- Right half of a toy robot's swinging backbone; holds its radio board. 150,000 a year.
- Datum: floor under the rear axle, car form; y rearwards, z up, x outwards from the joint between halves; mm.
- Swings 70° on a 3 dia pin at (-23, 21.5); housing wall at x 14.
- Housing's stop stud: 6 dia, x 10.2 to 14, 15 from the pin, 130° up from rearwards; 2.5 N m at both ends.
- Turning: front axle, 2.5 dia, (-110.4, 16.6), to x 28; shoulder shaft, 3 dia, (-83.5, 29.2), to 29.7.
- Fixed 2.5 pins: hip (-63.5, 25.6), to 21; link (-49, 36.3), to 24.
- Arm's stop lug: 75° round the shoulder, x 25.9 outwards.
- Board at x 6: screws (-76, 34.9), (-44, 17.9).
- Left half: screws (-124, 21.4), (-102, 31), (-57, 41.8); from the left (-15.5, 14.5).
- Upright screws: torso (-95, 19.5), (-72, 13) and head (-117.3, 19.5), at x 0; bonnet x 14.5, (-120.7, 27.5).
- All screws: 2 x 6 tapping, head 3.8 dia.

Nearly everything that meets this half lies along x, so it is an open ABS shell pulled that way, with 1.4 mm side walls and a 1.3 mm face.

**Stop.** The stud runs in an arc slot 6.7 mm wide, so only the slot's ends touch it. 2.5 N m at 15 mm is 167 N. The face alone would bear on 1.3 mm of the stud; a 1 mm rim raised round the slot makes that 3.2 mm, or 167 / (6 x 3.2) = 9 MPa. The rim's strength is to be tested.

**Shafts.** Long sleeves carry them out to the wheels and limbs. Each bore has its true size only over a short land at the outer end and is wider behind it, so the core pin pulls easily. Turning shafts get 0.2 mm of play; the fixed pins are pressed in.

**Joints.** Bosses with 4 mm spigots locate the halves at every screw. Two more bosses hold the board, and a rib at the shoulder stops the arm.

CAD program (build123d, mm):

```python
"""Right frame, drawn at +x and mirrored at the end: the finished part lies at -x.

FRONT_AXLE, SHOULDER, HIP and LINK_PIN are (y, z) with the robot standing; folded() brings them to car form.
"""

from functools import cache
from math import atan2, cos, degrees, dist, radians, sin, tan
from build123d import *

CUT = Mode.SUBTRACT


def polar(centre, radius, angle):
    return centre[0] + radius * cos(radians(angle)), centre[1] + radius * sin(radians(angle))


def heading(a, b):
    return degrees(atan2(b[1] - a[1], b[0] - a[0]))


def swung(point, centre, angle):
    return polar(centre, dist(centre, point), heading(centre, point) + angle)


PIVOT, LIFT = (-23, 21.5), 70
FRONT_AXLE = (-57.5, 102)
SHOULDER = (-36.5, 81)
HIP = (-33, 61)
LINK_PIN = (-18, 51)
STUD, STOP_D = polar(PIVOT, 15, 130), 6  # stops the lift


def folded(point):
    """Where a point of the body lies in car form, in which frame, figure and bonnet are drawn."""
    return swung(point, PIVOT, LIFT)


WALL, SKIN = 1.4, 1.3
DRAFT = 0.6
RUN = 0.2
PRESS = -0.02
PILOT_D = 1.55
PILOT_L = 6
CLEAR_D = 2.3
BOSS_D = 4.2
HEAD_ROOM = 4.4
AXLE_D = 3
FRONT_AXLE_D = 2.5
PIN_D = 2.5
CHEEK = 14
THIGH_X = 23.2
THIGH_T = 4
HIP_STUB_END = THIGH_X - THIGH_T / 2 - 0.15
FRAME_W, DRUM_R, FRAME_DRAFT, DRUM_HUB_D = 11.5, 15, 0.7, 6
FRAME_SIDE = [(-27, 11.3), (-20, 30), (-30.4, 37.6, 2), (-56, 46.3, 10), (-82, 45, 10), (-104, 39, 10), (-127, 34, 2), (-129, 13, 0.6), (-106.6, 13), (-106, 19.5), (-91, 19.5), (-80, 13), (-60, 13), (-48, 11.3)]
FRAME_SCREWS, DRUM_SCREW = [(-124, 21.4), (-102, 31), (-57, 41.8)], (-15.5, 14.5)  # from the right; from the left
SPIGOT_D, SPIGOT_L, WELL_D = 4, 1, 4.2  # each screw's boss locates the other half
TORSO_SCREWS, HEAD_SCREW = [(-95, 19.5), (-72, 13)], (-117.3, 19.5)
BONNET_SCREW = (14.5, -120.7, 27.5)
SLEEVE_D, SLEEVE_END, SHOULDER_END, LINK_STUB_END = 5.7, 28, 29.7, 24
BOARD_X = 6
BOARD_CENTRE = (-60, 26.4)
BOARD_HOLES = [(-16, 8.5), (16, -8.5)]
ARM_STOP = 75
STOP_RIB_END = 28.3
COIL_X = 26.95
COIL_D = 5.7
COIL_WIRE = 0.4
COIL_SEAT_D = 5


def outline(corners, inset=0):
    """A face through corners (u, v) or (u, v, radius), set in all round."""
    points = [Vector(c[0], c[1]) for c in corners]
    way = 1 if sum(a.cross(b).Z for a, b in zip(points, points[1:] + points[:1])) > 0 else -1
    stops = []
    for k, corner in enumerate(corners):
        before, after = (points[k] - points[k - 1]).normalized(), (points[(k + 1) % len(points)] - points[k]).normalized()
        turn = atan2(before.cross(after).Z, before.dot(after))
        left = Vector(-before.Y - after.Y, before.X + after.X).normalized()
        tip = points[k] + left * (way * inset / cos(turn / 2))
        if len(corner) == 2:
            stops.append([tip])
            continue
        hand = 1 if turn > 0 else -1
        radius = max(corner[2] - hand * way * inset, 0.15)
        leg = radius * tan(abs(turn) / 2)
        stops.append([tip - before * leg, tip + left * (hand * radius * (1 / cos(turn / 2) - 1)), tip + after * leg])
    edges = []
    for stop, following in zip(stops, stops[1:] + stops[:1]):
        if len(stop) == 3:
            edges.append(Edge.make_three_point_arc(*stop))
        edges.append(Edge.make_line(stop[-1], following[0]))
    return Face(Wire(edges))


def both_ways(corners):
    """The whole of a symmetric outline from its half at y > 0."""
    return corners + [(c[0], -c[1], *c[2:]) for c in reversed(corners)]


def oblong(u0, u1, v0, v1, *radius):
    return [(u0, v0, *radius), (u1, v0, *radius), (u1, v1, *radius), (u0, v1, *radius)]


def slab(corners, start, end, inset=0, draft=DRAFT, plane=Plane.YZ):
    """An outline drawn out from start to end, narrowing by the draft."""
    taper = abs(end - start) * tan(radians(draft))
    return Solid.make_loft([(plane.offset(at) * outline(corners, by)).outer_wire() for at, by in ((start, inset), (end, inset + taper))], ruled=True)


def upright(corners, start=-20, end=110, inset=0, draft=0):
    """A plan view drawn up along z."""
    return slab(corners, start, end, inset, draft, Plane.XY)


def post(at, d, start, end, draft=DRAFT, plane=Plane.YZ):
    """A round boss or hole, d across at its end and wider at its start by the draft."""
    foot = Plane(plane.offset(start).from_local_coords((*at, 0)), plane.x_dir, plane.z_dir * (1 if end > start else -1))
    height = abs(end - start)
    return Solid.make_cone(d / 2 + height * tan(radians(draft)), d / 2, height, foot) if draft else Solid.make_cylinder(d / 2, height, foot)


def bore(at, d, start, end, plane=Plane.YZ):
    return post(at, d, start, end, 0, plane)


def lug(at, towards, d, start, end, reach=6):
    """A boss, d across at its end, that runs on into the wall which lies in the direction towards."""
    return slab(beside(at, towards, both_ways([(-d / 2, d / 2, d / 2 - 0.1), (reach, d / 2)])), end, start, draft=-DRAFT)


def journal(at, d, start, end, land=3):
    """A long hole that has its size over a land at its end."""
    step = end - land * (1 if end > start else -1)
    return bore(at, d, start, end) + post(at, d + 0.2, start, step)


def beside(centre, angle, corners):
    """An outline whose u runs out from the centre at this angle."""
    return [(*polar(polar(centre, u, angle), v, angle + 90), *r) for u, v, *r in corners]


def arc_slot(centre, radius, first, last, width):
    with BuildSketch() as slot:
        SlotArc(Edge.make_three_point_arc(*(polar(centre, radius, a) for a in (first, (first + last) / 2, last))), width)
    return slot.sketch


def frame_body(depth=0):
    """The +x half of the frame, or what lies depth inside it."""
    start, end = -depth, FRAME_W - min(depth, SKIN)
    return [slab(FRAME_SIDE, start, end, depth, FRAME_DRAFT), post(PIVOT, 2 * (DRUM_R - depth) - 0.3, start, end, FRAME_DRAFT)]


def frame_openings():
    """What is cut through the half's rim from the parting: the recess for the head, holes for screws and their driver."""
    recess = upright([(-3, -104), (8.8, -104), (8.8, -124.6, 8.7), (-3, -124.6)], 12, 17.6)
    seats = [*TORSO_SCREWS, HEAD_SCREW]
    return [recess, *(bore((0, y), CLEAR_D, z - 1, z + 2.5, Plane.XY) for y, z in seats), *(bore((0, y), 5.4, 30, 50, Plane.XY) for y, z in seats)]


FRAME_JOURNALS = [(FRONT_AXLE, FRONT_AXLE_D + RUN, SLEEVE_END, 2.8), (SHOULDER, AXLE_D + RUN, SHOULDER_END, 3.2), (HIP, PIN_D + PRESS, HIP_STUB_END, 4.6), (LINK_PIN, PIN_D + PRESS, LINK_STUB_END, 4.8)]
STOP_SEAT = (COIL_D + COIL_WIRE) / 2  # leaves room for a spring that only the left half has; both halves are drawn alike here


def frame_half(heads, threads):
    """The +x half, with wells for the screws at heads and bosses for those at threads."""
    inside, root = FRAME_W - SKIN, FRAME_W - 0.5
    (screw_x, screw_y, screw_z), (head_y, head_z) = BONNET_SCREW, HEAD_SCREW
    bosses = [lug(at, towards, d, root, -WALL - 1) if towards else post(at, d, root, -WALL - 1)
              for at, towards in zip([*FRAME_SCREWS, DRUM_SCREW], (180, None, 80, -43)) for d in [HEAD_ROOM + 2.2 if at in heads else BOSS_D]]
    notch = upright([(screw_x - CLEAR_D / 2, screw_y - CLEAR_D / 2, 1.1), (20, screw_y - 1.3), (20, screw_y + 1.3), (screw_x - CLEAR_D / 2, screw_y + CLEAR_D / 2, 1.1)])
    sleeves = [(FRONT_AXLE, SLEEVE_D, SLEEVE_END), (FRONT_AXLE, SLEEVE_D + 1, FRAME_W + 0.6), (SHOULDER, 5.6, COIL_X - COIL_WIRE), (SHOULDER, COIL_SEAT_D, SHOULDER_END), (HIP, 5, HIP_STUB_END), (LINK_PIN, 6, LINK_STUB_END)]
    with BuildPart() as half:
        add(frame_body())
        add([room - bosses for room in frame_body(WALL)], mode=CUT)
        add([*(post(folded(at), d, root, end) for at, d, end in sleeves), *(post(at, SPIGOT_D, 0.5, -SPIGOT_L) for at in threads),
             *(slab(beside(folded(SHOULDER), ARM_STOP, oblong(inner, 6.2, -2.4, 0)), end, root, (end - STOP_RIB_END) * tan(radians(DRAFT)), -DRAFT) for inner, end in ((STOP_SEAT, STOP_RIB_END), (1.8, COIL_X - COIL_WIRE))),  # stops the arm
             post(PIVOT, DRUM_HUB_D, inside + 0.5, 8.8),
             slab(oblong(head_y - 6, head_y + 3, head_z - 0.1, head_z + WALL + 0.1), inside + 0.5, 0),  # carries the head
             slab(oblong(screw_y - 3.2, screw_y + 3.2, screw_z - WALL, screw_z), root, screw_x + 2),  # carries the bonnet
             slab(oblong(-115.1, -113.9, screw_z - 3.4, screw_z + 1), root, screw_x + 2.4),
             upright([(root, -128.3), (13, -127.3, 4), (14.2, -125.4), (root, -125)], 13.2, 14.4)])
        add([*frame_openings(), notch, *(journal(folded(at), d, 7, end, land) for at, d, end, land in FRAME_JOURNALS),
             *(post(at, WELL_D, FRAME_W + 1, SPIGOT_L + WALL) + bore(at, CLEAR_D, 0, 3) + bore(at, SPIGOT_D + RUN, 0, SPIGOT_L) for at in heads),
             *(post(at, PILOT_D, -SPIGOT_L, PILOT_L - SPIGOT_L) for at in threads)], mode=CUT)
    return half.part


STUD_SWEEP = (heading(PIVOT, STUD), heading(PIVOT, STUD) + LIFT)
BOARD_BOSSES = [(BOARD_CENTRE[0] + y, BOARD_CENTRE[1] + z) for y, z in BOARD_HOLES]


def stop_slot(rim=0):
    """Its sides stay clear of the stud; only its ends meet it."""
    return arc_slot(PIVOT, dist(PIVOT, STUD), STUD_SWEEP[0] + 0.8, STUD_SWEEP[1] - 1, STOP_D + 0.7 + 2 * rim)


@cache
def make_right_frame():
    with BuildPart() as frame:
        add(frame_half(FRAME_SCREWS, [DRUM_SCREW]))
        add([post(PIVOT, DRUM_HUB_D, FRAME_W - 0.5, CHEEK), *(post(at, BOSS_D, FRAME_W - 0.5, BOARD_X) for at in BOARD_BOSSES),
             slab([(-30.4, 6.2), (-28, 6.2), (-28, 7.9), (-30.4, 9.2)], 0, WALL, draft=0)])  # locates the torso
        add([journal(PIVOT, AXLE_D + RUN, 6, CHEEK), *(post(at, PILOT_D, BOARD_X, BOARD_X + 4.9) for at in BOARD_BOSSES)], mode=CUT)
        extrude(Plane.YZ.offset(FRAME_W - 0.5) * stop_slot(1), CHEEK - FRAME_W - 0.1)
        extrude(Plane.YZ.offset(FRAME_W - SKIN - 0.2) * stop_slot(), CHEEK - FRAME_W + SKIN, mode=CUT)
        mirror(about=Plane.YZ, mode=Mode.REPLACE)
    return frame.part


result = make_right_frame()
```
